Just below a humanoid robot's elbow, this cover hides the drive that twists the forearm. Measured down the forearm from the elbow axis, a metal bracket ends at a flat face 52 mm down, with two 3.4 mm holes 34 mm toward the body and 11 mm to front and back; the drive, 56 mm in diameter, hangs from that face in the middle, and a lower sleeve, 79 mm wide and 74 mm deep, begins 110.5 mm down and turns ±90° against this cover. It sees only touch and light knocks indoors, and a hundred are needed a year.

The cover only has to enclose the drive and meet the sleeve, so a 2.5 mm wall of sintered PA12, filled and painted, is enough. It is open at both ends and slides up over the drive.

Two posts rise 4 mm above the rim to the bracket's face. They have 2.3 mm holes, 11 mm deep, for thread-forming screws driven from above, so no screw shows outside. Below the rim each post is 11 mm thick, and a web nearly 10 mm thick joins it to the wall over the full 18 mm from the post's foot to the rim. Without the web, a post would meet the wall only over its lowest 4 mm, by at most 0.5 mm, and stand about 2 mm clear of it at the rim, so a light knock could break it off.

The lower end stops 1 mm short of the sleeve, and its outline of 80 × 74 mm nearly matches. Being almost round, the edges step by no more than about 4 mm when the forearm has twisted 90°. Upward the cuff widens to 93 mm. A shallow groove 0.8 mm wide runs down front and back.

The part in CadQuery (millimetres):

```python
"""Forearm cuff. The origin is the shoulder's centre, z runs up the arm and +x away from the body; the elbow axis is at z = -240."""

import math
import cadquery as cq

UPPER_ARM = 240
WALL = 2.5
FOREARM_TOP = 52
CUFF_SCREWS = [(-34, -11), (-34, 11)]
FOREARM_CUFF_ROWS = [(-349.5, -41, 39, -37, 37, 2.5, 2.5), (-325, -44, 41, -38, 38, 2.5, 2.5), (-296, -48, 45, -40, 40, 2.5, 2.5)]


def bisect(values, value):
    """How many of the rising values are not above value."""
    return sum(v <= value for v in values)


def accumulate(lengths):
    """The running totals of lengths, from 0."""
    run = [0]
    for length in lengths:
        run.append(run[-1] + length)
    return run


def smooth(rows, z):
    """The row at z, on curves that pass through the given rows and never overshoot them."""
    k = min(max(bisect([r[0] for r in rows], z) - 1, 0), len(rows) - 2)
    rates = [[(v - u) / (b[0] - a[0]) for u, v in zip(a, b)] for a, b in zip(rows, rows[1:])]
    slopes = [rates[0], *([2 * p * q / (p + q) if p * q > 0 else 0 for p, q in zip(a, b)] for a, b in zip(rates, rates[1:])), rates[-1]]
    h = rows[k + 1][0] - rows[k][0]
    t = (z - rows[k][0]) / h
    return [(1 + 2 * t) * (1 - t) ** 2 * a + t * (1 - t) ** 2 * h * p + t * t * (3 - 2 * t) * b + t * t * (t - 1) * h * q for a, b, p, q in zip(rows[k], rows[k + 1], slopes[k], slopes[k + 1])]


def stations(rows, step):
    """Heights at even steps along the surface."""
    fine = [smooth(rows, rows[0][0] + (rows[-1][0] - rows[0][0]) * k / 400) for k in range(401)]
    run = accumulate(math.hypot(b[0] - a[0], max(abs(v - u) for u, v in zip(a[1:5], b[1:5]))) for a, b in zip(fine, fine[1:]))
    count = min(max(round(run[-1] / step), 8), 36)
    return [smooth(list(zip(run, (r[0] for r in fine)))[::10], run[-1] * k / count)[1] for k in range(count + 1)]


def section(z, x0, x1, y0, y1, front, back):
    """An outline that is widest at y = 0: fullness 2 is an ellipse, 6 nearly square."""
    x, half, edges = (x0 + x1) / 2, (x1 - x0) / 2, []
    for depth, power in ((y0, front), (y1, back)):
        turns = [k * math.pi / 200 for k in range(201)]
        fine = [cq.Vector(x + half * math.copysign(abs(math.cos(t)) ** (2 / power), math.cos(t)), depth * abs(math.sin(t)) ** (2 / power) * (0 < k < 200), z) for k, t in enumerate(turns)]
        run = accumulate((b - a).Length for a, b in zip(fine, fine[1:]))
        spots = [(bisect(run, s := run[-1] * k / 14) - 1, s) for k in range(1, 14)]
        points = [fine[0], *(fine[i] + (fine[i + 1] - fine[i]) * ((s - run[i]) / (run[i + 1] - run[i])) for i, s in spots), fine[-1]]
        ways = [cq.Vector(0, math.copysign(run[-1] / 14, way * depth), 0) for way in (1, -1)]
        edges.append(cq.Edge.makeSpline(points, tangents=ways, parameters=list(range(15)), scale=False))
    return cq.Wire.assembleEdges(edges)


def inset(rows, wall):
    """Rows moved in by wall, square to the surface."""
    near = [(rows[max(k - 1, 0)], rows[min(k + 1, len(rows) - 1)]) for k in range(len(rows))]
    return [(r[0], *(r[i] + wall * min(math.hypot(1, (b[i] - a[i]) / (b[0] - a[0])), 4) * (1 if i % 2 else -1) for i in range(1, 5)), *r[5:]) for r, (a, b) in zip(rows, near)]


def sculpt(rows):
    """A smooth solid through rows."""
    return cq.Workplane(obj=cq.Solid.makeLoft([section(*smooth(rows, z)) for z in stations(rows, 14)]))


# The room inside, open at both ends
low, *middle, high = inset(FOREARM_CUFF_ROWS, WALL)
room = sculpt([(low[0] - 0.5, *low[1:]), *middle, (high[0] + 0.5, *high[1:])])

# Screw posts, left standing in the room
top = -UPPER_ARM - FOREARM_TOP
for out in (8, 3):  # the outer of each pair is the web from post to wall
    posts = (
        cq.Workplane("XY", origin=(-out, 0, top - 22))
        .pushPoints(CUFF_SCREWS)
        .circle(11 / 2)
        .extrude(22)
    )
    room = room.cut(posts)

feet = cq.Workplane("XY", origin=(0, 0, top)).pushPoints(CUFF_SCREWS)
cuff = (
    sculpt(FOREARM_CUFF_ROWS)
    .cut(room)
    .union(feet.circle(8 / 2).extrude(-10))
    .cut(feet.circle(2.3 / 2).extrude(-11, combine=False))
)

for side in (1, -1):
    seam = (
        cq.Workplane("YZ", origin=(-1.4, 0, 0))
        .polyline([(side * 36.2, -351), (side * 39.4, -295), (side * 50, -295), (side * 50, -351)])
        .close()
        .extrude(0.8)
    )
    cuff = cuff.cut(seam)

result = cuff
```
